- Joins a servo's output gear to the potentiometer that reads its angle. Any play here becomes a steering error.
- Datum: the mouth of a pocket in the gear's underside, z upward, on the common axis.
- Pocket: round with two flats, 4.3 mm deep. The last 1.2 mm is 4.67 mm across the round and 3.17 mm across the flats. From there it widens to 4.78 and 3.28 mm near the mouth. The middle of its floor has a recess 2 mm across and 0.6 mm deep.
- Potentiometer blade: 3 mm round with flats 1.5 mm apart, entering from below to z = 2.8.
- Swings 95 degrees each way at 240 degrees/s. The torque is only the potentiometer's drag.
- Grease nearby; must go on by a light push.
- 50,000 needed yearly.

Zero play on a bought blade means a fit that is always slightly tight, so the part has to spring. Acetal does that and is slippery enough to push on.

The coupler has two zones. The head, 1.2 mm long, is 0.03 mm larger than the pocket's end and is pressed in there. Below it hangs a sleeve with a 0.7 mm wall that stays clear of the pocket, so it can open over the blade. Its bore is 0.03 mm tight across both the flats and the round. If the pocket squeezed the sleeve too, the push-on force would climb with every tolerance.

The bore is 3.1 mm deep, so the blade stops 0.3 mm short of its end. A flared mouth, 0.4 mm deep, finds the blade during assembly.

It is injection moulded with the gate in the middle of the head. The sleeve fills evenly without a weld line, and the gate's stub lies in the pocket's recess.

The part in CadQuery (millimetres):

```python
"""Potentiometer coupler. Stands on its mouth."""

import math
import cadquery as cq

FINE_DRAFT = 0.6  # degrees, on the sleeve's outside; the bore is straight
LEAD_IN = 0.3  # chamfer at the head's end
COUPLER_H = 4.3
COUPLER_HEAD_H = 1.2
COUPLER_WALL, COUPLER_HEAD, COUPLER_MOUTH = 0.7, 0.85, 0.4  # how far sleeve, head and lead-in lie outside the blade
COUPLER_GRIP = 0.03  # across the flats and the diameter: it goes on with about 25 N and has no play
POT_SHAFT_D = 3
POT_BLADE_W = 1.5


def slope(degrees):
    return math.tan(math.radians(degrees))


def turned(profile):
    """A round body from its half section of (radius, z) corners."""
    return cq.Workplane("XZ").polyline(profile).close().revolve(360, (0, 0, 0), (0, 1, 0))


def flatted(*sections):
    """A body with the outline of the potentiometer's blade. Each section is (how far it lies outside the blade, z)."""
    ends = sections[0][1], sections[-1][1]
    body = turned([(0, ends[0]), *[(POT_SHAFT_D / 2 + out, z) for out, z in sections], (0, ends[1])])
    flank = [(POT_BLADE_W / 2 + out, z) for out, z in sections]
    flats = (
        cq.Workplane("YZ")
        .polyline([*flank, *[(-y, z) for y, z in reversed(flank)]])
        .close()
        .extrude(POT_SHAFT_D, both=True)
    )
    return body.intersect(flats)


root = COUPLER_H - COUPLER_HEAD_H
coupler = (
    flatted((COUPLER_WALL - root * slope(FINE_DRAFT), 0), (COUPLER_WALL, root))
    .union(flatted((COUPLER_HEAD, root), (COUPLER_HEAD, COUPLER_H - LEAD_IN), (COUPLER_HEAD - LEAD_IN, COUPLER_H)))
    .cut(flatted((COUPLER_MOUTH, 0), (-COUPLER_GRIP / 2, COUPLER_MOUTH), (-COUPLER_GRIP / 2, root)))
)

result = coupler
```
